A floor robot's left wheel and its gear train hang on one swinging arm. The datum is the wheel's axis and the motor's mounting face; x runs toward the motor, z inboard, in mm.

- Hold the outer wheel bearing, 15 across and 4 wide, from z -2.2.
- Hold 2 mm gear pins at x 24 and 45, with ends at z 0.8. Gears of tip radius 19.8 (x 0), 17.3 (x 24) and 12.4 (x 45) turn below z 12.
- Motor at x 60: 10 mm pilot, two M2.5 screws 16 apart across x.
- A lid closes the gears at z 12, with 2.2 mm screws at (-4, ±24.3) and (52, ±18.6).
- Swing 35° on a 5 mm pin at (38.9, -30.6), between faces at z -0.2 and 14.2.
- A spring pulls with 8.5 N at (47.5, 24), z 7.
- The tyre carries up to 50 N at z -12; peak torque is 0.9 N m.
- The wheel must not lean visibly. Dust and grease are present.
- 300,000 a year.

The arm has to be a gear case anyway, so I let the case itself swing and save a separate lever. It is moulded in glass-filled PBT, which keeps the gear centres under load.

The tyre's load overhangs the bearings: 50 N at the tyre becomes 50 x 25.8 / 14 = 92 N at the outer one. That bearing is pressed into a 14.96 mm seat in a boss on the 2 mm floor. The side walls are 1.8 mm. Each gear pin is pressed 3.6 mm deep into a raised boss.

The pivot boss is 9.2 mm across and 14 mm long, which leaves 0.2 mm at each face. Its 5.1 mm bore is drilled after moulding. A draft of 0.6° would widen it by 0.3 mm over that length, and the wheel would lean. An upright rib, 11 mm high, ties the boss to the nearest screw ear.

The spring hooks round a 6.1 mm post, cored for a screw that keeps it on.

CAD program (build123d, mm):

```python
"""Left wheel arm."""

import math
from functools import cache
from build123d import *

THIN = 2
DRAFT, STEEP = 1, 0.6  # usual draft; on tall walls and seats
SIDES = (1, -1)  # left, right
PILOT = 2.4
SMALL_PILOT = 1.8
SMALL_BOSS = 5.2
PINION = 12
GEAR = 48
MODULES = (0.5, 0.7, 0.8)
SECOND_X = MODULES[2] * (PINION + GEAR) / 2
FIRST_X = SECOND_X + MODULES[1] * (PINION + GEAR) / 2
MOTOR_X = FIRST_X + MODULES[0] * (PINION + GEAR) / 2
CASE_H = 12
CASE_R, CASE_END_R = 22.9, 15.9
CASE_EARS = [(x, s * y) for x, y in ((-4, 24.3), (52, 18.6)) for s in SIDES]
BEARING_Z = (-2.2, 11.8)  # 6700 bearings, 10 x 15 x 4
GEAR_PIN_Z = 0.8
PIN_BOSS, PIN_BOSS_Z = 4.8, 4.4  # each pin is pressed 3.6 deep into a boss, on which its gear rides
MOTOR_HOLES = 16
WHEEL_R = 37.5
ARM_Y = 115
ARM_RISE = 20
PIVOT = (47, 22)  # the pivot pin: forward of the wheel's axis, and up from the floor
PIVOT_BORE = 5.1  # drilled, since a drafted bore would let the wheel lean
HORN = (47.5, 24)
SPRING_Y = 108
SPRING_POST = 6.1
HORN_TOP = ARM_Y - SPRING_Y + 4.8
SIDE = Plane.XZ


def polar(r, angle, about=(0, 0)):
    return about[0] + r * math.cos(math.radians(angle)), about[1] + r * math.sin(math.radians(angle))


def turn(point, angle, about=(0, 0)):
    return polar(math.dist(point, about), angle + math.degrees(math.atan2(point[1] - about[1], point[0] - about[0])), about)


def flat(edges):
    face = Face(Wire(edges))
    return face if face.normal_at().Z > 0 else -face


def outline(*corners):
    """A sketch through corners (x, y), or (x, y, radius)."""
    points, runs = [Vector(c[0], c[1]) for c in corners], []
    for k, here in enumerate(points):
        a, b = (points[k - 1] - here).normalized(), (points[(k + 1) % len(points)] - here).normalized()
        r, half = corners[k][2] if len(corners[k]) > 2 else 0, math.radians(a.get_angle(b)) / 2
        runs.append([here + a * (r / math.tan(half)), here + (a + b).normalized() * (r / math.sin(half) - r), here + b * (r / math.tan(half))] if r else [here])
    edges = []
    for run, following in zip(runs, runs[1:] + runs[:1]):
        if len(run) > 1:
            edges.append(Edge.make_three_point_arc(*run))
        if (following[0] - run[-1]).length > 1e-6:
            edges.append(Edge.make_line(run[-1], following[0]))
    return flat(edges)


def disc(d, at=(0, 0)):
    return Pos(*at) * Face(Wire.make_circle(d / 2))


def discs(d, places):
    return [disc(d, at) for at in places]


def link(a, ra, b, rb):
    """Two circles and their tangents."""
    way, side = math.degrees(math.atan2(b[1] - a[1], b[0] - a[0])), math.degrees(math.acos((ra - rb) / math.dist(a, b)))
    p = [polar(ra, way + side, a), polar(ra, way + 180, a), polar(ra, way - side, a), polar(rb, way - side, b), polar(rb, way, b), polar(rb, way + side, b)]
    return flat([Edge.make_three_point_arc(*p[:3]), Edge.make_line(p[2], p[3]), Edge.make_three_point_arc(*p[3:]), Edge.make_line(p[5], p[0])])


def prism(sketch, start, end, draft=DRAFT, on=Plane.XY):
    """The sketch at its true size at start, narrowing by the draft toward end. Walls up to 3 high go without."""
    solid = Solid.extrude(Pos(0, 0, start) * sketch, (0, 0, end - start))
    if draft and abs(end - start) > 3:
        walls = [face for face in solid.faces() if abs(face.normal_at().Z) < 0.01]
        solid = solid.draft(walls, Plane((0, 0, start), z_dir=(0, 0, math.copysign(1, end - start))), draft)
    return on.location * solid


def pad(sketches, start, end, draft=DRAFT, on=Plane.XY, mode=Mode.ADD):
    add([prism(sketch, start, end, draft, on) for sketch in (sketches if isinstance(sketches, list) else [sketches])], mode=mode)


def pocket(sketches, mouth, bottom, draft=DRAFT, on=Plane.XY):
    pad(sketches, mouth, bottom, draft, on, Mode.SUBTRACT)


def holes(d, places, mouth, bottom, on=Plane.XY):
    pocket(discs(d, places), mouth, bottom, 0, on)


def pilots(d, places, mouth, bottom):
    """Cored holes for thread-forming screws."""
    pocket(discs(d, places), mouth, bottom, STEEP)


def turned(*corners):
    """A section in (r, z), revolved about z."""
    return Solid.revolve(SIDE * outline(*corners), 360, Axis.Z)


def lead_in(d, z, way, size=0.4):
    """Chamfers the mouth of a bore of diameter d at z, which runs on in the way of z (1 or -1)."""
    add(turned((0, z), (d / 2 + size, z), (d / 2 - 0.1, z + way * (size + 0.1)), (0, z + way * (size + 0.1))), mode=Mode.SUBTRACT)


def twins(point):
    return [(point[0], s * point[1]) for s in SIDES]


ARM_PIVOT = turn((PIVOT[0], PIVOT[1] - WHEEL_R), -ARM_RISE)


def case_plan(inset=0.0):
    return link((0, 0), CASE_R - inset, (MOTOR_X, 0), CASE_END_R - inset)


def case_seats(pins, motor):
    """Bearing boss, pin holes and motor seat of a gear case."""
    add(turned((0, 0), (9.5, 0), (9.45, -3.2), (0, -3.2)))
    add(turned((0, THIN), (7.7, THIN), (7.48, 1.7), (7.48, BEARING_Z[0]), (6.7, BEARING_Z[0]), (6.7, -3.2), (0, -3.2)), mode=Mode.SUBTRACT)
    pad(discs(PIN_BOSS, pins), THIN, PIN_BOSS_Z)
    holes(1.98, pins, PIN_BOSS_Z, GEAR_PIN_Z)
    with Locations(*pins):
        lead_in(1.98, PIN_BOSS_Z, -1, 0.3)
    holes(10.1, [(motor, 0)], 0, THIN)
    holes(2.8, twins((motor, MOTOR_HOLES / 2)), 0, THIN)


GEAR_PINS = [(SECOND_X, 0), (FIRST_X, 0)]


def case_body():
    pad(case_plan(), 0, CASE_H, STEEP)
    pad(discs(SMALL_BOSS + 0.2, CASE_EARS), 0, CASE_H, STEEP)


def case_hollow():
    pocket(case_plan(1.8), CASE_H, THIN, STEEP)
    pilots(SMALL_PILOT, CASE_EARS, CASE_H, 2.5)
    case_seats(GEAR_PINS, MOTOR_X)


@cache
def make_left_wheel_arm():
    with BuildPart() as arm:
        case_body()
        knee = CASE_EARS[3]
        pad([link(ARM_PIVOT, 4.4, (knee[0] + 1, knee[1] + 6), 6.5), link(HORN, 4, (HORN[0] + 2, HORN[1] - 10), 6)], 0, THIN)
        pad(link(ARM_PIVOT, 1.2, knee, 1.2), 0, CASE_H - 1, STEEP)
        pad(disc(9.2, ARM_PIVOT), 0, CASE_H + THIN, STEEP)
        pad(disc(SPRING_POST, HORN), 0, HORN_TOP, STEEP)
        holes(PIVOT_BORE, [ARM_PIVOT], 0, CASE_H + THIN)
        pilots(PILOT, [HORN], HORN_TOP, 0.8)
        case_hollow()
    return arm.part


result = make_left_wheel_arm()
```
